On each side of the sprayer an upright carries the front of a lengthwise 30 × 30 mm tube above the main rail. We build 400 uprights a year.

Take the rail's top as datum. The rail is 40 mm wide, and the upper tube's underside is 161 mm above it. The outer faces of rail and upper tube are in line, and a flat panel passes just behind the upright, so it may not stand out beyond them.

An electrical box of about 7 kg hangs outboard on the upper tube. Its centre of mass is 130 mm outside the upright's axis and 265 mm above the datum. Allow 3 g down and sideways together, and assume the upright takes it all. Expect rain, mud and washing.

At 3 g the box weighs 206 N. Its overhang gives 206 × 0.13 = 27 N m and the sideways jolt 206 × 0.265 = 55 N m, so the foot sees 82 N m. A 30 × 30 × 3 mm tube has a modulus of about 2,340 mm³, which makes 35 MPa. S235 is ample.

A lighter section would carry this too, but 30 mm matches the upper tube, so the faces line up. It also sits within the rail's 40 mm width. Rail and upper tube have 6 mm outside corners, so where faces are in line the sawn wall stands over a groove, 0.8 mm open at the wall's inside and 6 mm at its outside. The weld fills it flush: at the foot on the outer side, at the top on both sides. The piece is sawn square to 161 mm. Welding closes both ends, so a 5 mm vent is drilled through the front wall, 20 mm above the foot. Left open, it would let in wash water, which would stand 17.5 mm deep in the foot. So once the frame is powder-coated, the vent is cleared with the 5 mm drill and shut with a 4.8 mm closed-end blind rivet for a 3 mm wall, set in sealant. The model below shows the piece as it goes to the welder, before welds and rivet.

CAD program (FreeCAD, mm):

```python
"""Post. It lies along x: x = 0 is the foot, on the rail's top, and the +z wall, which has the vent, faces forward."""

import FreeCAD as App
import Part
from FreeCAD import Vector

RAIL = 40
POST = 30
TUBE_WALL = 3
RAIL_Z = 465
RAIL_TOP = RAIL_Z + RAIL / 2
STAY_Z = 661

VENT_D = 5  # shut after coating with a 4.8 closed-end blind rivet in sealant
POST_VENT_X = 20
POST_L = STAY_Z - POST / 2 - RAIL_TOP  # sawn square; the welds fill the grooves over the tubes' round corners flush


def rounded_bar(w, h, r, x0, x1):
    """A bar along x, centred on the axis, with its four long edges rounded."""
    bar = Part.makeBox(x1 - x0, w, h, Vector(x0, -w / 2, -h / 2))
    long_edges = [e for e in bar.Edges if abs(e.CenterOfMass.x - (x0 + x1) / 2) < 1e-3]
    return bar.makeFillet(r, long_edges)


def box_tube(w, h, wall, x0, x1):
    outer = rounded_bar(w, h, 2 * wall, x0, x1)
    inner = rounded_bar(w - 2 * wall, h - 2 * wall, wall, x0, x1)
    return outer.cut(inner)


part = box_tube(POST, POST, TUBE_WALL, 0, POST_L)
part = part.cut(Part.makeCylinder(VENT_D / 2, POST, Vector(POST_VENT_X, 0, 0)))

result = part
Part.show(result)
```
